- Smooth trim band along the middle of a small drone's lid, wrapping over nose and tail; the owner works the power switch below through it.
- Datum: belly centre, z up, nose −y; mm. The lid's crown is at z 25.95 and its ends at y ±66.45.
- Raised panels flank the band from x ±12.15.
- The lid is ABS. It has six 1.8 mm holes at x ±4.5, y −41, 5 and 41; the faces under them are at z 23.8.
- A switch plunger tops out at (0, 21, 21.4). It needs 2.6 N and travels 0.25. The lid is open round it, 15 wide and 18.5 long.
- The camera needs a clear opening 9.4 wide from z 2.05 to 14.7 in the nose. A tail light reaches up to z 6.
- Pressed by a thumb thousands of times.
- Yearly need: 200,000.

A separate button would need its own guide and return spring, so I cut it out of the band itself. A 0.5 mm slit leaves a round tab 11.6 mm across on a neck 4.4 mm wide. From the neck's root to the stem is 8 mm, and the stem moves only 0.35 mm: 0.1 mm of gap and 0.25 mm of switch travel. That strains the neck's root by about 0.9%, which ABS bears thousands of times. Sharp corners there can double the strain and start a crack, so the slit's ends are full rounds of R 0.25. Where the neck meets the tab, 5.4 mm from the stem, the strain is still about 0.6%, so the corners there are rounded to R 0.5.

The band is 1 mm thick and about 24 mm wide, which fits between the panels. It ends at z 1.1 on the nose and z 7.5 on the tail, above the light.

It is moulded in ABS, with a slide for the camera opening. The gate is in one long edge at y 10, just on the nose side of the button, and is trimmed flush. From there the melt enters the neck as one stream, and runs about 90 mm to the thin bar below that opening, which fills last. From the tail it would run about 160 mm, near the limit for ABS in a 1 mm wall, and two streams would meet in the neck. Six 1.6 mm pegs go through the lid and are heat staked into heads 2.8 mm across and 0.6 mm high. That takes no screws, but anything thick on the back of a 1 mm wall draws a sink mark in the smooth face. The stem is 2.1 mm across at the foot, so it has a 0.9 mm core up its middle, which leaves it a wall of 0.5 to 0.6 mm. The pegs are 1.65 mm thick at the foot and must stay solid to give their heads enough plastic, so they still draw marks; the outer face is moulded with a fine matt finish to hide them. At nose and tail that face leans by 2.2° or more, enough for the finish to come out of the mould unscuffed. The two ends are solvent bonded.

The model, in build123d:

```python
"""Centre strip. The power button is a tab of the strip. Its six pegs are heat staked under the shell, and its two ends solvent bonded"""

import functools
import math
from bisect import bisect
from itertools import accumulate
from build123d import *

WALL = 1.0
DRAFT = 0.6
GLUE_GAP = 0.05
LID_HALF_W, LID_HALF_L, LID_TOP = 32.2, 66.45, 25.95
LID_BOW, LID_CROWN = 4.4, 3.5  # how far the ends fall back, and the top falls off, toward the sides
LID_FULLNESS = (9, 2.5)
LID_LEAN = 2.2
STRIP_HALF_W, STRIP_NOSE_Z, STRIP_TAIL_Z, STRIP_END_R = 12.2, 1.1, 7.5, 8
BUTTON_Y, BUTTON_D, BUTTON_SLIT, NECK_W, NECK_END_Y = 21, 12.6, 0.5, 5.4, 13
STEM_D, STEM_GAP, STEM_CORE_D = 2, 0.1, 0.9  # the core keeps the stem from drawing a sink mark
PEGS = [(x, y) for x in (-4.5, 4.5) for y in (-41, 5, 41)]
PEG_D = 1.6  # solid, for staking; the strip's outer face is fine matt to hide the sink marks
PEG_PAD_Z = 23.8
PEG_HEAD_D = 2.8
PEG_HEAD_H = 0.6
CAMERA_Y, CAMERA_Z, TILT = -62.5, 9.2, 30
SNOUT_R = 4.3
SNOUT_L = 6.9
SNOUT_CHAMFER = 0.25
WINDOW_HALF_W, WINDOW_TOP, WINDOW_R = 4.7, 14.7, 1.5
WINDOW_SILL = CAMERA_Z - (SNOUT_L - SNOUT_CHAMFER) * math.sin(math.radians(TILT)) - SNOUT_R * math.cos(math.radians(TILT)) - 0.1  # clears the tilted lens
BOARD_Z = 15.6
BOARD_T = 0.8
BOARD_TOP = BOARD_Z + BOARD_T
SWITCH_H = 5


def tan(degrees):
    return math.tan(math.radians(degrees))


def peg(x, y, root, tip, d, draft=DRAFT):
    """A round boss or core pin from height root to height tip, d across at its tip and drafted."""
    stand = Plane((x, y, root), x_dir=(1, 0, 0), z_dir=(0, 0, tip - root))
    return Solid.make_cone(d / 2 + abs(tip - root) * tan(draft), d / 2, abs(tip - root), stand)


def lid_section(x, out):
    """The side profile of the shell at x, moved outward by out."""
    along, up = LID_FULLNESS

    def spot(turn, at_x):
        share = (at_x / LID_HALF_W) ** 2
        z = (LID_TOP - LID_CROWN * share) * math.sin(turn) ** (2 / up)
        return Vector(at_x, (LID_HALF_L - LID_BOW * share - z * tan(LID_LEAN)) * abs(math.cos(turn)) ** (2 / along), z)

    turns = [math.pi / 4 * (1 - math.cos(math.pi * k / 600)) for k in range(601)]
    fine = [spot(t, 0) for t in turns]
    run = [0, *accumulate((b - a).length for a, b in zip(fine, fine[1:]))]
    half = []
    for k in range(16):
        i = bisect(run, run[-1] * k / 16) - 1
        normal = (spot(turns[i], x + 1) - spot(turns[i], x - 1)).cross(spot(turns[i + 1], x) - spot(turns[i], x)).normalized()
        flat = Vector(0, -normal.Y, -normal.Z * bool(k))
        half.append(spot(turns[i], x) + flat * (out / flat.dot(flat)))
    share = (x / LID_HALF_W) ** 2
    summit = Vector(x, 0, LID_TOP - LID_CROWN * share + out * math.hypot(1, 2 * LID_CROWN * x / LID_HALF_W**2))
    points = [*half, summit, *(Vector(x, -p.Y, p.Z) for p in reversed(half))]
    ways = [Vector(0, -tan(LID_LEAN), way) * (half[1].Z - half[0].Z) for way in (1, -1)]
    crown = Edge.make_spline(points, ways, parameters=list(range(len(points))), scale=False)
    return Wire([crown, Edge.make_line(points[-1], points[0])])


@functools.cache
def crown(out):
    """All that lies under the shell's top face moved outward by out; wider than the shell."""
    return Solid.make_loft([lid_section(k * (LID_HALF_W + 2) / 2, out) for k in range(-2, 3)])


@functools.cache
def camera_window():
    with BuildPart() as window:
        with BuildSketch(Plane.XZ.offset(-CAMERA_Y - 3)) as outline:
            with Locations((0, WINDOW_SILL)):
                Rectangle(2 * WINDOW_HALF_W, WINDOW_TOP - WINDOW_SILL, align=(Align.CENTER, Align.MIN))
            fillet(outline.vertices().group_by(Axis.Y)[0], WINDOW_R)
        extrude(amount=30)
    return window.part


@functools.cache
def strip_bounds():
    """The strip's width and its two rounded ends."""
    high = LID_TOP + 3
    with BuildPart() as bounds:
        for end_z, way in ((STRIP_NOSE_Z, 1), (STRIP_TAIL_Z, -1)):
            low_w, high_w = (STRIP_HALF_W - z * tan(DRAFT) for z in (end_z, high))
            with BuildSketch(Plane.XZ) as outline:
                Polygon((-low_w, end_z), (low_w, end_z), (high_w, high), (-high_w, high), align=None)
                fillet(outline.vertices().group_by(Axis.Y)[0], STRIP_END_R)
            extrude(amount=way * (LID_HALF_L + 20))
    return bounds.part


@functools.cache
def button_slit():
    with BuildPart() as slit:
        with BuildSketch(Plane.XY.offset(LID_TOP - 2)) as outline:
            for less, mode in ((0, Mode.ADD), (2 * BUTTON_SLIT, Mode.SUBTRACT)):
                with Locations((0, BUTTON_Y)):
                    Circle((BUTTON_D - less) / 2, mode=mode)
                    Rectangle(NECK_W - less, BUTTON_Y - NECK_END_Y + less, align=(Align.CENTER, Align.MAX), mode=mode)
            # no sharp corner where the neck bends: neither where it meets the tab, nor at the slit's ends
            fillet([v for v in outline.vertices() if abs(abs(v.X) - (NECK_W / 2 - BUTTON_SLIT)) < 0.01 and v.Y > NECK_END_Y + 1], BUTTON_SLIT)
            with Locations(*((side * (NECK_W - BUTTON_SLIT) / 2, NECK_END_Y) for side in (-1, 1))):
                Circle(BUTTON_SLIT / 2)
        extrude(amount=5)
    return slit.part


staked = True  # as fitted to the lid; False gives the strip as moulded, its pegs 1.84 longer and without heads

spare = 0 if staked else PEG_HEAD_H * (PEG_HEAD_D / PEG_D) ** 2
with BuildPart() as studs:
    add([peg(x, y, LID_TOP + 2, PEG_PAD_Z - spare, PEG_D - 2 * spare * tan(DRAFT)) for x, y in PEGS])
    add(peg(0, BUTTON_Y, LID_TOP + 2, BOARD_TOP + SWITCH_H + STEM_GAP, STEM_D))
    add(crown(WALL / 2), mode=Mode.INTERSECT)
with BuildPart() as strip:
    add(strip_bounds())
    add(crown(GLUE_GAP + WALL), mode=Mode.INTERSECT)
    add(crown(GLUE_GAP), mode=Mode.SUBTRACT)
    add([camera_window(), button_slit()], mode=Mode.SUBTRACT)
    add(studs.part)
    add(peg(0, BUTTON_Y, BOARD_TOP + SWITCH_H + STEM_GAP, LID_TOP + GLUE_GAP, STEM_CORE_D), mode=Mode.SUBTRACT)
    if staked:
        with BuildSketch(Plane.XY.offset(PEG_PAD_Z)):
            with Locations(*PEGS):
                Circle(PEG_HEAD_D / 2)
        extrude(amount=-PEG_HEAD_H)

result = strip.part
```
